- Carries the tower of an air-cleaning robot on its base, with computer, controller, camera and floor sensors. One per robot, 200 a year.
- Datum: robot axis, +y to the rear; the plate's underside is height 0.
- Below: four pillars with 10 mm spigots at (±110, ±110), a cable tube with a 37 mm spigot at (0, 160), and a cover held by M4 screws at radius 200 on the diagonals.
- Above: four tower feet with M6 threads at (±150, ±45), each loaded with up to 330 N either way when someone pushes the tower.
- M4 points: computer, 136 × 70 about (0, −85); camera at (±22, −194). Controller posts: 90 × 54 about (−45, 45).
- Four floor sensors, M12 barrels: seats at radius 210, height 13.5, 55 degrees from the x axis, looking out and down, 40 degrees off plumb.
- The cover's wall leaves radius 235 free.

A tower foot stands 76 mm from the nearest pillar. If a strip 90 mm wide takes its whole load, 330 × 76 = 25,100 N mm over 90 × 4² / 6 = 240 mm³ gives 105 MPa. Steel of 4 mm with a yield of 235 MPa is enough. Its weight does no harm this low in the robot.

The plate is laser-cut, a disc of 225 mm radius. The threads are tapped straight into it, with more than five turns of M4, so no loose nuts lie under the computer.

Separate sensor brackets would add four pieces whose angle someone has to set. Instead, four tabs 28 mm wide are bent up from the rim by 40 degrees, each with a 12.3 mm hole 21 mm from the bend. The press brake sets the aim.

Each tab has 5 mm cut free on both sides, so that the bend does not pull at the disc. The tips end at radius 220 mm, inside the cover.

The model, in CadQuery:

```python
"""Deck plate. Four tabs are bent up from its rim for the floor sensors."""

import math
import cadquery as cq

CLEAR = {3: 3.4, 4: 4.5, 5: 5.5, 6: 6.6}
STANDOFF_HOLE = 4.2
RING_SCREW_R = 200
PLATE_T = 4
DECK_PLATE_R = 225
COLUMN_SPAN = 220
PILOT_HOLE = 10.3
RISER_SPAN = (300, 90)
TUBE_PILOT = 37
TUBE_Y = 160
FLOOR_SENSOR_D = 12
FLOOR_SENSOR_ANGLE, FLOOR_SENSOR_TILT = 55, 40  # each looks past the base's lower cover at the floor, 200 ahead of a castor and 44 outside a tyre
SENSOR_TAB_R, SENSOR_TAB_W, SENSOR_TAB_L, SENSOR_TAB_HOLE, SENSOR_TAB_RELIEF = 194, 28, 34, 21, 5  # bent up from the deck plate; length and hole count from the bend
CAMERA_Y = -210
CAMERA_SPAN = 44
CAMERA_FOOT = 24
COMPUTER_HOLES = (136, 70)
COMPUTER_Y = -85
CONTROL_HOLES = (90, 54)
CONTROL_AT = (-45, 45)


def sin(angle):
    return math.sin(math.radians(angle))


def cos(angle):
    return math.cos(math.radians(angle))


def grid(across, along, x=0, y=0):
    """The four corners of a rectangle about (x, y)."""
    return [(x + i * across / 2, y + j * along / 2) for i in (1, -1) for j in (-1, 1)]


def circle_of(radius, count, start=0):
    return [(radius * cos(start + 360 * k / count), radius * sin(start + 360 * k / count)) for k in range(count)]


COLUMNS = grid(COLUMN_SPAN, COLUMN_SPAN)
RISERS = grid(*RISER_SPAN)
SENSOR_TABS = (-FLOOR_SENSOR_ANGLE, FLOOR_SENSOR_ANGLE, 180 + FLOOR_SENSOR_ANGLE, 180 - FLOOR_SENSOR_ANGLE)  # front left, rear left, front right, rear right
RING_SCREWS = circle_of(RING_SCREW_R, 4, 45)
CAMERA_SCREWS = [(s * CAMERA_SPAN / 2, CAMERA_Y + CAMERA_FOOT - 8) for s in (1, -1)]
DECK_SCREWS = CAMERA_SCREWS + grid(*COMPUTER_HOLES, 0, COMPUTER_Y)
CONTROL_POSTS = grid(*CONTROL_HOLES, *CONTROL_AT)

root = SENSOR_TAB_R - 2 * PLATE_T
c, s = cos(FLOOR_SENSOR_TILT), sin(FLOOR_SENSOR_TILT)
tip = (SENSOR_TAB_R + SENSOR_TAB_L * c, SENSOR_TAB_L * s)
inner = (SENSOR_TAB_R - PLATE_T * math.tan(math.radians(FLOOR_SENSOR_TILT / 2)), PLATE_T)

plate = cq.Workplane("XY").circle(DECK_PLATE_R).extrude(PLATE_T)
for d, points in ((PILOT_HOLE, COLUMNS), (CLEAR[6], RISERS), (4, RING_SCREWS + DECK_SCREWS), (STANDOFF_HOLE, CONTROL_POSTS), (TUBE_PILOT + 0.3, [(0, TUBE_Y)])):
    plate = plate.cut(cq.Workplane("XY").pushPoints(points).circle(d / 2).extrude(PLATE_T))

notch = (
    cq.Workplane("XY")
    .box(60, SENSOR_TAB_W + 2 * SENSOR_TAB_RELIEF, PLATE_T, centered=(True, True, False))
    .edges("|Z")
    .fillet(1.4)
    .translate((root + 30, 0, 0))
)

# the underside of a tab, with x from the bend outward
tab_plane = cq.Plane(
    origin=(SENSOR_TAB_R + SENSOR_TAB_HOLE * c, 0, SENSOR_TAB_HOLE * s),
    xDir=(c, 0, s),
    normal=(-s, 0, c),
)
tab = (
    cq.Workplane("XZ")
    .polyline([
        (root - PLATE_T, 0),
        (SENSOR_TAB_R, 0),
        tip,
        (tip[0] - PLATE_T * s, tip[1] + PLATE_T * c),
        inner,
        (root - PLATE_T, PLATE_T),
    ])
    .close()
    .extrude(SENSOR_TAB_W / 2, both=True)
    .edges(cq.selectors.NearestToPointSelector((SENSOR_TAB_R, 0, 0)))
    .fillet(2 * PLATE_T)
    .edges(cq.selectors.NearestToPointSelector((inner[0], 0, inner[1])))
    .fillet(PLATE_T)
    .cut(cq.Workplane(tab_plane).circle(FLOOR_SENSOR_D / 2 + 0.15).extrude(1.5 * PLATE_T, both=True))
)

for angle in SENSOR_TABS:
    plate = plate.cut(notch.rotate((0, 0, 0), (0, 0, 1), angle))
    plate = plate.union(tab.rotate((0, 0, 0), (0, 0, 1), angle))

result = plate
```
